Design the end stop that catches a robot carriage at the end of its rail. It stands on a flat aluminium beam whose wall is 15 mm thick, and carries a polyurethane buffer, 28 mm across and 36 mm long, on an M6 stud 10 mm long. Measured from the beam's top, the carriage's edge lies between 30 and 46 mm, and a cable tray sweeps over at 50 mm. Behind the buffer's seat there are 58 mm to the beam's end. In a runaway, 112 kg arrives at 2 m/s and presses with about 25 kN. A second one serves a slower carriage, whose edge lies 27 to 43 mm up and meets a 16 mm buffer. That makes 800 a year.

An L-shaped block with a rib along each side, milled from S235 and blackened, puts the buffer in front and the foot behind it. The upright is 48 mm high, which leaves 2 mm under the tray. The buffer's thread sits at 34 mm, within both carriages' edges, and the top of a 28 mm buffer is then level with the upright.

The foot is 52 mm long, 36 mm wide and 12 mm thick, with two M8 screws 20 and 41 mm behind the face. The front screw is farthest from the heel, about which the stop tips, and takes most of the pull.

A plain upright would be the weak spot. At its root, 25 kN on a 22 mm lever gives 550,000 / (36 x 12² / 6) = 637 MPa, well above the 235 MPa yield. It would stay straight only up to about 9 kN, an arrival at some 0.7 m/s, and a full runaway would bend it.

So two ribs 8 mm thick are left standing along the sides of the block, their tops level at 40 mm above the beam from the upright to the heel of the foot. They leave 20 mm between them for the 13 mm screw heads, and raise the root's section modulus from 864 to about 8,700 mm³, which brings the stress there down to 63 MPa. A 10 mm cutter clears the space between them and leaves 5 mm radii at the upright. The foot is bent too: with the ribs it has about 4,800 mm³ across a screw hole, where 25 kN on a 34 mm lever gives at most 850,000 / 4,800 = 177 MPa.

The front screw takes 25 x 34 x 32 / (32² + 11²) = 24 kN, of the 37 kN that its thread in the beam bears. Class 8.8 already yields there, so both screws are of class 12.9. Each also takes half of the 25 kN across it. On 36.6 mm² that makes 656 MPa of pull and 342 MPa of shear in the front one, together √(656² + 3 x 342²) = 884 MPa, below its yield of 1,080 MPa.

The part in CadQuery (millimetres):

```python
"""Low stop."""

import cadquery as cq

CLEAR = {3: 3.4, 4: 4.5, 5: 5.5, 6: 6.6, 8: 9, 12: 13.5}
STOP_L = 52
STOP_W = 36
STOP_T = 12
LOW_STOP_H, LOW_BUFFER_Z = 48, 34  # the chain tray passes over the inner stop
STOP_RIB_W, STOP_RIB_H, STOP_RIB_R = 8, 40, 5  # without its ribs the upright would bend in a runaway; the radius is the cutter's
STOP_SCREWS = [(20, 0), (41, 0)]  # M8, class 12.9: an overrun at 2 m/s pulls the first with 24 kN, and its thread bears 37

high = LOW_STOP_H
buffer = LOW_BUFFER_Z

upright = (
    cq.Workplane("XY")
    .box(STOP_T, STOP_W, high, centered=(False, True, False))
    .edges("|X and >Z")
    .fillet(6)
)
body = cq.Workplane("XY").box(STOP_L, STOP_W, STOP_RIB_H, centered=(False, True, False))

inner = STOP_W / 2 - STOP_RIB_W
# room for the screw heads between the ribs
room = (
    cq.Workplane("XY", origin=(STOP_T, 0, STOP_T))
    .box(STOP_L - STOP_T, 2 * inner, STOP_RIB_H - STOP_T, centered=(False, True, False))
    .edges("|Z and <X")
    .fillet(STOP_RIB_R)
)

screws = cq.Workplane("XY").pushPoints(STOP_SCREWS).circle(CLEAR[8] / 2).extrude(STOP_T)
buffer_hole = cq.Workplane("YZ").center(0, buffer).circle(6 / 2).extrude(STOP_T)

result = upright.union(body).cut(room).cut(screws).cut(buffer_hole)
```
